The part is one folding blade of a two-bladed drone propeller that turns anticlockwise seen from above. It swings on an upright 4.8 mm pin, 10.5 mm from the shaft, in a fork with a 5 mm gap; the fork's throat is 5.6 mm inside the pin. A 0.5 mm washer lies under the root, and a spring washer needs about 0.5 mm above it, both 8 mm across. The propeller is to sweep 330 mm with 163 mm of pitch, and gives 13.2 N at 6,300 rpm. Folded, the blade lies parallel to its twin, whose pin is 21 mm away. We need 80,000 a year, for flying in rain and dust.

Centrifugal pull is the largest force: about 6.5 g at 76 mm radius and 660 rad/s gives 215 N. I mould the blade in PA6-GF30, which is strong for its weight and needs no finishing of the airfoil.

The root is a 10 mm disc, 4 mm thick, with a 5 mm bore. A 0.3 mm rim on each face keeps its washer centred. From there the blade reaches 154 mm beyond the pin. The chord grows to 27 mm at 62 mm out and narrows to 5 mm at the tip. The twist follows the pitch, from about 20° at the widest point to under 10° near the tip, and fades out towards the flat root. Edges are 0.6 mm blunt, so that the mould fills.

Folded blades overlap by about 4 mm in plan, but one's leading edge passes some 9 mm above the other's trailing edge. The neck is the weak spot: just outside the disc it is an airfoil section of 7.6 by 3.2 mm, with a modulus of about 6.5 mm³. 6.6 N of lift alone, acting some 100 mm further out, bends it to roughly 100 MPa, and damp PA6-GF30 breaks at about 110 MPa. The pull relieves part of the bending, so full thrust has to be tested, with damp blades.

The model, in build123d:

```python
"""Anticlockwise blade."""

from functools import cache
from math import atan2, cos, degrees, pi, radians, sin
from build123d import *

GAP = 0.1  # play round the pin and the washers, on the radius
PROP_PITCH = 163
PIVOT_R = 10.5
PIVOT_D = 4.8
ROOT_D = 10
ROOT_H = 4
ROOT_RIM = 0.3
WASHER = (8, 5)
BLADE = [(2.8, 3.6, 0, 7.2, 3.2), (11, 4.4, 0.3, 9, 3.1), (24, 7, 1.6, 16, 2.8), (42, 9.5, 2, 26, 2.6), (62, 10, 2.2, 27, 2.3), (95, 8.5, 2.4, 22, 1.9),
         (126, 6, 1, 16.5, 1.6), (143, 1.5, -3.5, 12, 1.4), (154, -5, -8.5, 5, 1.3)]
BLADE_LAND = 0.6  # blunt edges


def flow(rows, count):
    """Rows at even steps, on curves that pass through the given ones and never overshoot them."""
    steps = [max(abs(v - u) for u, v in zip(a, b)) ** 0.6 for a, b in zip(rows, rows[1:])]
    rates = [[(v - u) / h for u, v in zip(a, b)] for a, b, h in zip(rows, rows[1:], steps)]
    slopes = [rates[0], *([2 * p * q / (p + q) if p * q > 0 else 0 for p, q in zip(a, b)] for a, b in zip(rates, rates[1:])), rates[-1]]
    out = []
    for i in range(count):
        s, k = i * sum(steps) / (count - 1), 0
        while k < len(steps) - 1 and s > steps[k]:
            s, k = s - steps[k], k + 1
        t, h = s / steps[k], steps[k]
        out.append([(1 + 2 * t) * (1 - t) ** 2 * a + t * (1 - t) ** 2 * h * p + t * t * (3 - 2 * t) * b + t * t * (t - 1) * h * q
                    for a, b, p, q in zip(rows[k], rows[k + 1], slopes[k], slopes[k + 1])])
    return out


def turned(profile):
    """A solid of revolution about z from corners (radius, z)."""
    with BuildPart() as part:
        with BuildSketch(Plane.XZ):
            Polygon(*profile, align=None)
        revolve(axis=Axis.Z)
    return part.part


def blade_chords():
    """Leading edge, trailing edge and thickness at each station; the twist follows the pitch and fades out toward the root."""
    rows = [(x, lead, lift, chord, thick, degrees(atan2(PROP_PITCH, 2 * pi * (x + PIVOT_R))) * min(max(x - BLADE[1][0], 0) / (BLADE[3][0] - BLADE[1][0]), 1)) for x, lead, lift, chord, thick in BLADE]
    return [(Vector(x, lead, lift), Vector(x, lead - chord * cos(radians(twist)), lift - chord * sin(radians(twist))), thick) for x, lead, lift, chord, thick, twist in flow(rows, 16)]


@cache
def blade():
    """The anticlockwise blade, along x from its pivot."""
    sections = []
    for lead, trail, thick in blade_chords():
        land, belly = Vector(0, 0, BLADE_LAND / 2), max(0.08, 0.5 - lead.X / 60)
        faces = [Edge.make_bezier(*(lead + (trail - lead) * u + land * side + Vector(0, 0, side * share * (thick - BLADE_LAND) * v) for u, v in ((0, 0), (0.04, 1.5), (0.5, 1.15), (1, 0))))
                 for side, share in ((1, 1 - belly), (-1, belly))]
        sections.append(Wire([faces[0], Edge.make_line(trail + land, trail - land), faces[1], Edge.make_line(lead - land, lead + land)]))
    with BuildPart() as part:
        face = [(0, ROOT_H / 2), (WASHER[0] / 2 + GAP, ROOT_H / 2), (WASHER[0] / 2 + GAP, ROOT_H / 2 + ROOT_RIM), (ROOT_D / 2 - 0.1, ROOT_H / 2 + ROOT_RIM)]
        add(turned([*((r, -z) for r, z in face), (ROOT_D / 2, -0.6), *reversed(face)]).rotate(Axis.Z, 150))
        add(Solid.make_loft(sections))
        Hole(PIVOT_D / 2 + GAP)
    return part.part


shape = blade()
side = 1

with BuildPart() as part:
    add(shape)
    if side < 0:
        mirror(about=Plane.XZ, mode=Mode.REPLACE)

result = part.part
```
